Shear blades with toothed flanges must run 4 mm apart, and this piece holds them there. All positions are from the pivot axis. A 5.95 mm journal passes through it. It stays with the lower blade, which has a 3 mm hole, 8.5 mm behind the pivot, through its 2.5 mm plate. On the cutting side that plate stays flat only to 5.4 mm from the axis. The upper blade slides over the piece through 132 degrees, and its back edge lies 8 mm from the axis. Springs squeeze the stack with 200 N at the pivot, and some of that must reach the teeth, 25.5 to 97 mm in front, with at least 10 N at the tip. The joint is oiled. Yearly number: 200,000.

Squeezed evenly round the bolt, the spacer could take all the spring force and leave the teeth none. It therefore touches the upper blade only behind the bolt, on a pad 0.15 mm proud. The pad's centre is 5.9 mm back, so the tip gets 200 x 5.9/(97 + 5.9) = 11 N.

The pad runs from 4.5 mm behind the axis out to a radius of 7.8 mm, inside the upper blade's 8 mm back edge at any angle. Beyond that the top drops to 2 mm, so the edge can't catch. The width of 10 mm clears the bend in the lower plate and steadies the blades against rolling.

Acetal slides well on oiled steel, and 200 N on 27 mm² is only 7 MPa. It is moulded with 1 degree of draft. A 2.75 mm peg, 1.5 mm long, keys it to the lower blade. The 6.3 mm bore is loose on the journal, which only stops the piece from turning about the peg.

CAD program (OpenSCAD, mm):

```openscad
// Spacer.

$fn = 96;

GAP = 4;  // between the plates
SPACER_L = 16;
SPACER_W = 10;
SPACER_BORE = 6.3;
TAIL_T = 2;
PAD_FROM = 4.5;  // as wide as the spacer, against rolling; within the upper blade's back edge at any opening
PAD_R = 7.8;
PAD_H = 0.15;
PEG_X = 8.5;
PEG_D = 2.75;
PEG_H = 1.5;
DRAFT = 1;

module body() {
    hull()
        for (x = [0, SPACER_L - SPACER_W])
            translate([x, 0, 0])
                cylinder(h = GAP, r1 = SPACER_W / 2, r2 = SPACER_W / 2 - GAP * tan(DRAFT));
}

module tail() {
    translate([0, 0, TAIL_T])
        linear_extrude(GAP)
            difference() {
                circle(r = SPACER_L);
                circle(r = PAD_R);
            }
}

module relief() {
    translate([PAD_FROM - SPACER_W / 2, 0, GAP])
        cube([SPACER_W, SPACER_W, 2 * PAD_H], center = true);
}

module peg() {
    translate([PEG_X, 0, 0])
        cylinder(h = 2 * PEG_H, d = PEG_D, center = true);
}

module bore() {
    cylinder(h = 4 * GAP, d = SPACER_BORE, center = true);
}

difference() {
    union() {
        difference() {
            body();
            tail();
            relief();
        }
        peg();
    }
    bore();
}
```
